We need 2,000 a year of the piece that joins an alumina insulator to a stainless shell, vacuum-tight, in a coaxial feedthrough. Datum: the shell's internal shoulder, distances towards vacuum.
- Shell: shoulder from 6.0 to 8.2 mm diameter; bore 8.2 for 3 mm, then opening to 8.6. Brazed in the 8.2 bore with 0.05 clearance on diameter.
- Insulator: flange 6.7 across and 2 long, front face at 5.5, brazed round its rim with 0.1 clearance on diameter. A 3.7 nose runs forward from it.
- Filler arrives as wire rings laid on the vacuum side: 0.5 wire at the shell joint, 0.4 on the flange.
- A live rod, at most 2.6 across, runs through the middle, and wider live metal begins at 13.8; stay at least 1.5 mm from both.
- Steel shrinks about 0.06 mm more than alumina across the bore after brazing; the ceramic must not carry that.
- Loads: 18 N along the axis, and 25 N sideways on the rod at 34.1. Bakes at 450 °C.

The loads are light: sideways, 25 × 30.5 / 13.4 = 57 MPa in the narrow tube; axially, 2 MPa. So the wall can be thin, and 0.35 mm flexes. Kovar expands nearly as alumina does, which leaves the steel's movement to the other end.

The skirt, 8.15 mm across and 3 long, is brazed in the shell. A 30° cone then takes the outside down to 7.5, clear of the steel, and leaves a place for the 0.5 wire ring. The inside follows at the same wall.

At 5.5 mm a ledge, 0.35 thick and bored 6.1, carries the flange in a 6.8 bore. The rim stands 0.6 past the flange to keep the 0.4 ring in place. Total length is 8.1 mm, short of the wider live metal.

I turn it from bar, since drawing tools would not pay at 2,000. Chamfers of 0.1 lead both joints in. It is nickel plated so that the filler wets it.

The part in CadQuery (millimetres):

```python
"""Sleeve. It stands on the shell's shoulder at z = 0; names in _AT are depths from the shell's mouth, 9.5 before that shoulder."""

from math import radians, tan
import cadquery as cq

SLEEVE_AT = 9.5
LAND_BORE = 8.2  # leaves the shell a wall of 0.7, twice that of the skirt brazed in it, so that the skirt follows the steel
WALL = 0.35
METAL_PLAY = 0.05
LEAD, TAPER_ANGLE = 0.1, 30  # lead-in chamfers; the sleeve's cone
SKIRT_L = 3  # the sleeve's wide end, brazed in the shell
SLEEVE_BORE, SLEEVE_RIM = 6.8, 0.6  # its narrow end carries the flange on a ledge and stands past it
FLANGE_AT = 15
FLANGE_L = 2
TAPER = 0.5 / tan(radians(TAPER_ANGLE))  # length per mm of diameter
SLEEVE_D, LEDGE_BORE, SKIRT_D = SLEEVE_BORE + 2 * WALL, SLEEVE_BORE - 2 * WALL, LAND_BORE - METAL_PLAY
SKIRT_BORE, MITRE = SKIRT_D - 2 * WALL, tan(radians(TAPER_ANGLE / 2))
WAIST_Z, LEDGE_Z = SKIRT_L + (SKIRT_D - SLEEVE_D) * TAPER, FLANGE_AT - SLEEVE_AT
SLEEVE_L = LEDGE_Z + FLANGE_L + SLEEVE_RIM
SKIRT_INSIDE = [(SKIRT_BORE, 0), (SKIRT_BORE, SKIRT_L - WALL * MITRE),
                (SLEEVE_BORE, WAIST_Z - WALL * MITRE), (SLEEVE_BORE, LEDGE_Z - WALL)]


def half_section(*points):
    """The face to revolve about z, from (diameter, z) corners."""
    return cq.Workplane("XZ").polyline([(d / 2, z) for d, z in points]).close()


sleeve = (
    half_section(*SKIRT_INSIDE, (LEDGE_BORE, LEDGE_Z - WALL), (LEDGE_BORE, LEDGE_Z), (SLEEVE_BORE, LEDGE_Z),
                 (SLEEVE_BORE, SLEEVE_L), (SLEEVE_D, SLEEVE_L), (SLEEVE_D, WAIST_Z), (SKIRT_D, SKIRT_L), (SKIRT_D, 0))
    .revolve(360, (0, 0), (0, 1))
    .faces("<Z").edges(cq.selectors.RadiusNthSelector(-1)).chamfer(LEAD)
    .faces(">Z").edges(cq.selectors.RadiusNthSelector(0)).chamfer(LEAD)
)

result = sleeve
```
